Needed: the fixed axle of a load roller under a pallet truck's fork, 800 a year.

Measure from the roller's middle. Two side plates, each 8 mm thick with a 20 mm bore, have their outer faces 63 mm to either side. The roller turns on two 6204 bearings (bore 20, width 14), whose outer faces are 42 mm to either side. Spacers fill the gaps. The plates are coated and vary a little, so leave them about half a millimetre of float. The fork's walls stand 75 mm to either side.

The roller carries 3.6 kN. In tight turns the floor also drags it sideways with 2.2 kN, 40 mm below the axle. It is wet at times from floor cleaning. Technicians change rollers with hand tools, from one side.

The axle stands still and is loaded in bending between bearing and plate. Each bearing sits 24 mm inside its plate. With 1.8 kN from the load and 2.2 × 40 / 118 = 0.75 kN from the drag, the moment is 2.55 × 24 = 61 N·m. On a 20 mm axle that is 78 MPa, easy for 42CrMo4. It is turned, hardened and ground, because plates and bearing rings rub on it.

The ground diameter is 19.98, so it slides through plates and bearings by hand. A head of 23 × 4 stops it at one plate. At the other a circlip for 20 mm shafts sits in a groove of 19 × 1.3, cut 126.6 from the head: 0.6 more than the plates span. To change a roller, the forks are raised, then jacked up and set on stands until the rollers hang free: otherwise the rollers still carry the truck, and only the lift's oil holds the forks above the hands. With the clip off, a technician on that side pushes the axle out toward its head.

The axle ends 5 beyond the plate, inside the fork's wall. That end has a 1 mm chamfer for entry and a centre hole for grinding.

CAD program (build123d, mm):

```python
"""Roller axle. z = 0 is under its head, at the outer face of one side plate, 63 from the roller's middle; z runs toward the clip."""

import math
from build123d import *

CENTRE_HOLE = 3
AXLE_FLOAT = 0.6  # it takes up the coat and the scatter of both bogie plates
BOGIE_T = 8
BOGIE_Y = 59
BEARING = (20, 47, 14)
AXLE_HEAD = (23, 4)


def outline(corners):
    """A face through corners (x, y) or (x, y, radius)."""
    if sum(a[0] * b[1] - b[0] * a[1] for a, b in zip(corners, corners[1:] + corners[:1])) < 0:
        corners = corners[::-1]
    points, ends = [Vector(*c[:2]) for c in corners], []
    for k, (point, corner) in enumerate(zip(points, corners)):
        come, go = (point - points[k - 1]).normalized(), (points[(k + 1) % len(points)] - point).normalized()
        setback = (corner[2] if len(corner) > 2 else 0) * math.tan(math.radians(come.get_angle(go)) / 2)
        ends.append((point - come * setback, come, point + go * setback))
    return joined(ends)


def joined(arcs):
    """A face from arcs (start, heading, end) and the straights between them."""
    edges = []
    for (start, heading, end), following in zip(arcs, arcs[1:] + arcs[:1]):
        if (end - start).length > 1e-6:
            edges.append(Edge.make_tangent_arc(start, heading, end))
        if (following[0] - end).length > 1e-6:
            edges.append(Edge.make_line(end, following[0]))
    return Face(Wire(edges))


def turn(profile, mode=Mode.ADD, about=Plane.XY):
    """Revolves (radius, z) corners in the open part."""
    revolve(about.location * (Plane.XZ * outline(profile)), Axis(about.origin, about.z_dir), mode=mode)


def centred(top):
    """The end of a profile that has a centre hole of 60 degrees."""
    return [(CENTRE_HOLE * math.tan(math.pi / 6), top), (0, top - CENTRE_HOLE)]


BOGIE_SPAN = 2 * BOGIE_Y + BOGIE_T
AXLE_R, CLIP_Z = (BEARING[0] - 0.02) / 2, BOGIE_SPAN + AXLE_FLOAT
CLIP_GROOVE = 1.3
AXLE_PROFILE = [(0, -AXLE_HEAD[1]), (AXLE_HEAD[0] / 2 - 0.5, -AXLE_HEAD[1]), (AXLE_HEAD[0] / 2, 0.5 - AXLE_HEAD[1]), (AXLE_HEAD[0] / 2, 0), (AXLE_R, 0), (AXLE_R, CLIP_Z),
                (9.5, CLIP_Z), (9.5, CLIP_Z + CLIP_GROOVE), (AXLE_R, CLIP_Z + CLIP_GROOVE), (AXLE_R, BOGIE_SPAN + 4), (AXLE_R - 1, BOGIE_SPAN + 5), *centred(BOGIE_SPAN + 5)]
profile = AXLE_PROFILE

with BuildPart() as part:
    turn(profile)

result = part.part
```
